The drum of a rover's wheel has to be closed on the side that faces its swing arm, and tied to the hub there. Measured from the wheel's axis, the hub offers a spigot 55.96 mm across and 1 mm high, a flat face out to 72 mm diameter and six M3 threads on a 64 mm circle. In the plane of that face the drum offers a flat ring from 164 to about 190 mm diameter, with six M4 nuts on 177 mm at the same angles. The wheel carries up to 800 N across its axis and 66 N m about it, in dry sand, and the arm passes 5 mm outside the plane; 8 are needed a year.

Hub face and drum ring lie in one plane, so a flat disc does the job without a fold. I cut it by laser from 1 mm 6061-T6.

At 196 mm diameter it covers the whole ring of the drum. The middle hole is 56.4 mm, 0.44 more than the spigot, so the disc drops on easily and still centres closely.

Even if this disc took the wheel's full torque alone, the shear at the edge of the hub's face would be 66,000 / (2 x pi x 36² x 1) = 8 MPa, so 1 mm is plenty. Thickness also costs clearance: 1 mm of sheet and a 2.2 mm button head leave 1.8 mm to the passing arm.

Six 4.5 mm holes on 177 mm and six 3.4 mm holes on 64 mm give the screws normal clearance.

The part in CadQuery (millimetres):

```python
"""Inner cover."""

import cadquery as cq

CLEAR = {3: 3.4, 4: 4.5, 5: 5.5, 6: 6.6, 8: 8.5}
FACE_R = 98
COVER_T = 1
RIM_PCD = 177
HUB_PCD = 64
HUB_PILOT = 28

result = (
    cq.Workplane("XY")
    .circle(FACE_R)
    .circle(HUB_PILOT + 0.2)
    .extrude(COVER_T)
    .faces(">Z")
    .workplane(origin=(0, 0, COVER_T))
    .polarArray(RIM_PCD / 2, 0, 360, 6)
    .hole(CLEAR[4])
    .faces(">Z")
    .workplane(origin=(0, 0, COVER_T))
    .polarArray(HUB_PCD / 2, 0, 360, 6)
    .hole(CLEAR[3])
)
```
